Three cross beams hold up a robot's sheet roof, but the roof lies 3 mm above them, because it rests on seals at its edges. Something solid has to fill that gap, so that screws can be pulled tight without denting the roof.

- Beams: 20 mm wide, 456 long, flat on top with a slot for sliding nuts along the middle.
- Front beam: M4 roof screws at ±136 from the beam's middle.
- Two rear beams: M5 screws of the camera mast at ±35.
- Someone leaning on the mast presses one rear beam with about 420 N.
- It lies inside the sealed body and is laid in place before the roof goes on.
- 60 a year, one for each beam.

The gap is 3 mm, so this is a strip of 3 mm 5052 with no machining on its faces. Rubber or foam would give, and the mast's screws would lose their tension. Aluminium does not: 420 N spread over the strip is far below 1 MPa.

It is as wide as the beam, 20 mm, and 292 long, which carries it 10 mm past the outermost screws.

The two kinds of beam need different holes, but all four fit in one strip: ±35 for the mast and ±136 for the roof. All are Ø6, which passes M5 and M4 and leaves play for the sliding nuts. So one laser-cut part serves all three beams, and it can't be laid in the wrong place or the wrong way round.

Inside the dry body it needs no coating.

The part in build123d (millimetres):

```python
"""Beam packer."""

from functools import cache
from build123d import *

BOTH = (-1, 1)
SHEET = 2
GASKET = 1
FOOT_SCREWS = 70
BAR = 20
BEAM_SCREW_X = 136
PACKER_T = SHEET + GASKET


def pairs(*xs):
    return [s * x for x in xs for s in BOTH]


@cache
def make_beam_packer():
    with BuildPart() as strip:
        with BuildSketch():
            RectangleRounded(2 * BEAM_SCREW_X + BAR, BAR, 3)
            with Locations(*[(x, 0) for x in pairs(FOOT_SCREWS / 2, BEAM_SCREW_X)]):
                Circle(3, mode=Mode.SUBTRACT)
        extrude(amount=PACKER_T)
    return strip.part


result = make_beam_packer()
```
